A drone's liquid tank, with the battery on top, hangs below the hub at four points. This part makes the link at each point.

- Below: a brass M5 thread, 14 mm deep, in a recess of the plastic tank. The recess is 32 mm wide and open to one side.
- Above: a bracket with a 5.5 mm hole, reached by a screw from the top. Its underside is 172 mm above the face of the brass thread.
- The full tank, its fittings and the battery weigh about 420 N together, shared by four. Landings reach 3 g. Other parts take the side loads.
- It is tightened into the tank first, by hand, where a spanner has little room.
- Chemicals and rinsing; 1,200 a year.

The load is small: 420 × 3 / 4 = 0.32 kN. What sizes the rod is the thread in its ends. Round bar of 10 mm leaves 2.5 mm of wall round an M5 thread. At its weakest, across the cross hole, it has about 49 mm² and sees under 7 MPa.

The rod is 172 mm long and fills the gap exactly, so its screws can be drawn tight without straining bracket or tank. Each end has 12 mm of M5 thread: the lower one takes a stud into the tank, the upper one the screw from above.

A 3 mm cross hole, 30 mm from the lower end, takes a short bar to turn the rod in its recess. That replaces spanner flats, so the part needs no milling. It is sawn from aluminium 6061-T6, then drilled and tapped in a jig.

After tapping, the rod gets a sealed anodised coat of 10 µm, and its threads and ends are greased when it is fitted. Left bare, it would miss the need to stand chemicals and rinsing: when wet, bare aluminium corrodes against the brass thread and the stainless stud and screw. Half of the coat grows outward, which takes 0.02 mm off the pitch diameter of the threads. A standard 6H tap leaves a 6g stud or screw at least 0.024 mm of play there, so both still turn in by hand.

The model, in OpenSCAD:

```openscad
// Tank hanger.
// The cross hole takes a tommy bar. The rod is anodised, 10 um, after tapping.

$fn = 96;
eps = 0.01;

PITCH = 0.8;                    // M5
LOWER_Z = 637;                  // top face of the bracket, from the ground
SOCKET_FLANGE_T = 5;
HANGER_D = 10;
LEDGE_Z = 458;
INSERT_FLANGE = 2;

HANGER_L = LOWER_Z - SOCKET_FLANGE_T - LEDGE_Z - INSERT_FLANGE;
TAP_D = 5;
TAP_DEPTH = 12;
CROSS_D = 3;
CROSS_Z = 30;

// Threaded hole with the drilling under its thread, going up from the origin.
module tap(d, depth, pitch) {
    core = d - pitch;
    full = depth + 2.5 * pitch;
    rotate_extrude()
        polygon([
            [0, -eps], [d / 2, -eps], [d / 2, depth],
            [core / 2, depth], [core / 2, full],
            [0, full + core / 2 / tan(59)]
        ]);
}

module tank_hanger() {
    difference() {
        cylinder(d = HANGER_D, h = HANGER_L);

        translate([0, 0, HANGER_L])
            rotate([180, 0, 0])
                tap(TAP_D, TAP_DEPTH, PITCH);
        tap(TAP_D, TAP_DEPTH, PITCH);

        translate([0, 0, CROSS_Z])
            rotate([0, 90, 0])
                cylinder(d = CROSS_D, h = HANGER_D + 2 * eps, center = true);
    }
}

tank_hanger();
```
